Requirement: a stiffening plate inside a lifting saddle. The saddle's load hangs to one side of its rod, and this plate helps to bring the moment into the boss that sits on the rod.

- The compartment is 230 × 230 inside, with 10 mm walls on all four sides to weld to.
- The boss is a tube, 150 outside. Its axis is on the compartment's middle line, 105 from the outer end wall.
- A 15 mm top plate, also welded to boss and walls, lies 70 mm above this one.
- Moment about the rod: 14.2 kN m, from 49 kN at 290 mm toward the inner end.
- The space between the two plates is welded shut all round, and the saddle is painted afterwards.
- Two a year.

Top and plate take the moment as a pair of opposite forces in their own planes. From middle to middle they are 82.5 mm apart, so each carries 14.2 / 0.0825 = 172 kN.

In this plate the force passes from the boss to the walls. About half of it crosses the narrowest place, the two strips of 39 mm beside the bore: 86,000 / (2 × 39 × 10) = 110 MPa. That suits 10 mm S355.

It is a laser-cut square of 229 mm. One of 230 mm would leave no gap to the four walls: a plate cut a little over size, or walls drawn in by their welds, would keep it out. The fillet welds easily bridge the 0.5 mm on each side. The bore is 150.3, just wide enough to slip over the boss and still close enough for a sound fillet weld. It lies 10 mm off the plate's middle, as the boss does.

A 12 mm hole in one corner vents the closed space, so that hot air can escape during welding.

The part in CadQuery (millimetres):

```python
"""Boss plate. With the top, it takes the overhung load's 14 kN m from the walls into the boss.
x runs toward the outer end wall, whose inner face is at x = 2680; the boss's axis is at x = 2575, y = 0, and z = 0 is the plate's underside."""

import cadquery as cq

VENT_D = 12  # in each hollow that is welded shut
COL_X0 = 2130
COL_W = 560
COL_D = 250
COL_X1 = COL_X0 + COL_W
ROD_X = 2575
SADDLE_T = 10
SADDLE_INNER_W = COL_D - 2 * SADDLE_T
TROUGH_L = 310
BOSS_D = 150
WALL_GAP = 0.5  # on each side, so that the plate goes in between the walls

x0 = COL_X0 + TROUGH_L + SADDLE_T + WALL_GAP
x1 = COL_X1 - SADDLE_T - WALL_GAP

result = (
    cq.Workplane("XY")
    .moveTo((x0 + x1) / 2, 0)
    .rect(x1 - x0, SADDLE_INNER_W - 2 * WALL_GAP)
    .moveTo(ROD_X, 0)
    .circle((BOSS_D + 0.3) / 2)
    .moveTo(ROD_X - BOSS_D / 2, BOSS_D / 2)
    .circle(VENT_D / 2)
    .extrude(SADDLE_T)
)
```
